- Joins a wheel drive to the centre block of a rover's rear axle, and houses the drive's electronics. Four a year.
- Datum: the rover's middle plane, distances outward along the axle, mm.
- Block: face at 38, bore 46, M4 threads on a 44 square; its face holds an O-ring of 46 bore.
- Motor housing: rear face at 123, with a spigot 50 across and 2 long, then 54 outside. Six M3 threads on a 37 circle. This joint needs its own O-ring, 46 x 1.
- An encoder board 28 across stands behind the motor. A driver board 42 across stands at the inner end. Leads pass at about 18 radius, above and below.
- An M5 pressure vent goes in from above, near the block.
- Loads: 28 N m torque; 140 N at 244.
- Sand and dust.

The driver board decides the bore: 43 mm, for a board of 42. With a wall of 1.5 mm the tube is 46 mm outside, and its section modulus is 2,260 mm³. 140 N at the wheel bends the thin part with 25 N m at most, which is 11 MPa. Strength asks for no more wall.

It is turned from 6061 and bored. Outside it swells to 54 mm for the motor's socket, and to 52 mm near the block, where the vent's M5 thread gets 3.5 mm of metal after its seat is cut. The mill squares the flange to 56 mm, 4 mm thick, for the four M4 screws. A 4 mm spigot centres it in the block.

At the motor end a 4 mm wall takes the six M3 screws from inside. Its middle is open to 29 mm for the encoder board, with two 9 mm notches for the leads. The O-ring's groove lies in that end face, outside the screws.

CAD program (build123d, mm):

```python
"""Axle tube. z runs outward along the axle from the rover's middle plane; y is up."""

import math
from build123d import *

DRIVE_Y = 182  # mounting face of each drive, from the middle plane
PITCH = {2.5: 0.45, 3: 0.5, 4: 0.7, 5: 0.8, 6: 1, 8: 1.25}
CLEAR = {2.5: 2.9, 3: 3.4, 4: 4.5, 5: 5.5, 8: 9}
EDGE = 0.3  # lead-in on turned corners
MOTOR_OD = 54
MOTOR_SPIGOT = 50
MOTOR_BACK = -59
TUBE_PCD = 37
BLOCK_HALF_Y = 38
SEAT_GROOVE = (45.8, 48.8, 0.75)
TUBE_OD, TUBE_ID, TUBE_FLANGE, TUBE_FLANGE_T, TUBE_BOLTS = 46, 43, 56, 4, 44
TUBE_END = DRIVE_Y + MOTOR_BACK
VENT_Y, VENT_SEAT = 51, 25
TUBE_HOLE, TUBE_NOTCH_D = 29, 9  # let the encoder board and the motor's leads through
MOTOR_SEAT = [(MOTOR_OD, 118), (MOTOR_OD, TUBE_END + 1.8), (MOTOR_SPIGOT, TUBE_END + 1.8), (MOTOR_SPIGOT, TUBE_END), (TUBE_HOLE, TUBE_END), (TUBE_HOLE, TUBE_END - 4, 0), (TUBE_ID, TUBE_END - 4)]
AXLE_TUBE = [(TUBE_ID, BLOCK_HALF_Y - 4), (45.97, BLOCK_HALF_Y - 4), (45.97, BLOCK_HALF_Y), (76, BLOCK_HALF_Y, 0), (76, BLOCK_HALF_Y + TUBE_FLANGE_T, 0), (52, BLOCK_HALF_Y + TUBE_FLANGE_T, 0, 1),
             (52, 58, 0, 12), (TUBE_OD, 66, 0, 25), (TUBE_OD, 102, 0, 60), (*MOTOR_SEAT[0], 0, 30), *MOTOR_SEAT[1:]]
DOWN = (Align.CENTER, Align.CENTER, Align.MAX)
Y = Vector(0, 1, 0)


def at(point, out, across=None):
    """A place whose z points out of the face that a hole or screw enters."""
    return Plane(point, x_dir=across, z_dir=out).location


def ring_of(pcd, count, z, start=0, out=1):
    return [Rot(0, 0, start + k * 360 / count) * Pos(pcd / 2, 0, z) * Rot(0 if out > 0 else 180, 0, 0) for k in range(count)]


def bore(places, d, depth):
    with Locations(*places):
        Cylinder(d / 2, depth, align=DOWN, mode=Mode.SUBTRACT)


def tapped(places, d, depth, blind=True):
    bore(places, d, depth)
    if blind:
        bore(places, round(d - PITCH[d], 2), depth + 3 * PITCH[d])


def face_groove(places, inside, outside, depth):
    with BuildPart(mode=Mode.PRIVATE) as ring:
        Cylinder(outside / 2, depth, align=DOWN)
        Hole(inside / 2)
    with Locations(*places):
        add(ring.part, mode=Mode.SUBTRACT)


def broken(profile):
    """The half section as (radius, z), its square outside corners chamfered."""
    points, out = [Vector(p[0] / 2, p[1]) for p in profile], []
    for k, p in enumerate(points):
        back, on = (points[k - 1] - p).normalized(), (points[(k + 1) % len(points)] - p).normalized()
        size = profile[k][2] if len(profile[k]) > 2 else EDGE
        square = p.X > 0 and abs(back.dot(on)) < 1e-6 and on.cross(back).Z > 0
        out += [p + back * size, p + on * size] if square and size else [p]
    return [(p.X, p.Y) for p in out]


def half_section(profile):
    with BuildSketch(Plane.XZ) as section:
        Polygon(*broken(profile), align=None)
        for d, z, _, radius in (corner for corner in profile if len(corner) == 4):
            fillet(section.vertices().sort_by_distance((d / 2, z, 0))[0], radius)
    return section.sketch


def motor_seat_holes():
    bore(ring_of(TUBE_PCD, 6, TUBE_END), CLEAR[3], 4)
    bore(ring_of(TUBE_ID - TUBE_NOTCH_D - 0.5, 2, TUBE_END, 90), TUBE_NOTCH_D, 4)


with BuildPart() as tube:
    revolve(half_section(AXLE_TUBE), Axis.Z)
    with BuildSketch():
        RectangleRounded(TUBE_FLANGE, TUBE_FLANGE, 6)
    extrude(amount=DRIVE_Y, mode=Mode.INTERSECT)
    bore(ring_of(TUBE_BOLTS * math.sqrt(2), 4, BLOCK_HALF_Y + TUBE_FLANGE_T, 45), CLEAR[4], TUBE_FLANGE_T)
    motor_seat_holes()
    face_groove([Pos(0, 0, TUBE_END)], *SEAT_GROOVE)
    bore([at((0, VENT_SEAT + 2, VENT_Y), Y)], 9, 2)
    tapped([at((0, VENT_SEAT, VENT_Y), Y)], 5, 5, blind=False)

result = tube.part
```
